The hollow back of a robot's bridge beam holds a stepper motor and cables, and this cover closes it against fingers and dust. The beam is 420 mm long and 92 mm high between two columns, each 25 mm thick, whose rear edges are level with its own. Its top and bottom flanges, 3 mm thick, end in that same plane, and the motor stops 3 mm in front of it. The columns have M4 threads 228 mm each side of the middle, at 18 and 51 mm above the beam's underside. It carries no load beyond a hand leaning on it, and must come off for work on the motor. Make 300 a year.

Nothing needs to be shaped here except the outline, so I use a flat laser-cut sheet of 5052. It is 470 × 92 mm and covers beam and column edges in one piece, with no joint where the cables pass from one to the other.

The sheet lies on both beam flanges along its whole length. A leaning hand therefore bends it over 86 mm between flanges and not over the 420 mm between columns, and 1.52 mm is enough. That weighs 470 × 92 × 1.52 × 2.68 / 10⁶ = 0.18 kg; double the thickness would double it for nothing.

Four plain 4.5 mm holes take M4 button screws. Their heads may stand out at the back, so no countersinking is needed. With four screws out, the motor is open.

CAD program (build123d, mm):

```python
"""Beam rear cover."""

from build123d import *

THIN = 1.52
CLEAR = {3: 3.4, 4: 4.5, 5: 5.5, 6: 6.6}
BASE_W = 420
COLUMN_T = 25
BEAM_Z = 441
BEAM_H = 92
COVER_SCREW_X = 228
COVER_SCREW_Z = (413, 446)
Y = Vector(0, 1, 0)
DOWN = (Align.CENTER, Align.CENTER, Align.MAX)
SIDES = (-1, 1)


def aim(point, way):
    """A place whose z axis points out of the work."""
    return Plane(origin=tuple(point), z_dir=way).location


def drill(places, d, depth):
    with Locations(*places):
        Cylinder(d / 2, depth, align=DOWN, mode=Mode.SUBTRACT)


height = BEAM_H
thickness = THIN

with BuildPart() as cover:
    with BuildSketch(Plane.XZ):
        with Locations((0, height / 2)):
            RectangleRounded(BASE_W + 2 * COLUMN_T, height, 1.5)
    extrude(amount=thickness)
    drill([aim((s * COVER_SCREW_X, -thickness, z - BEAM_Z + BEAM_H / 2), -Y) for s in SIDES for z in COVER_SCREW_Z], CLEAR[4], thickness)

result = cover.part
```
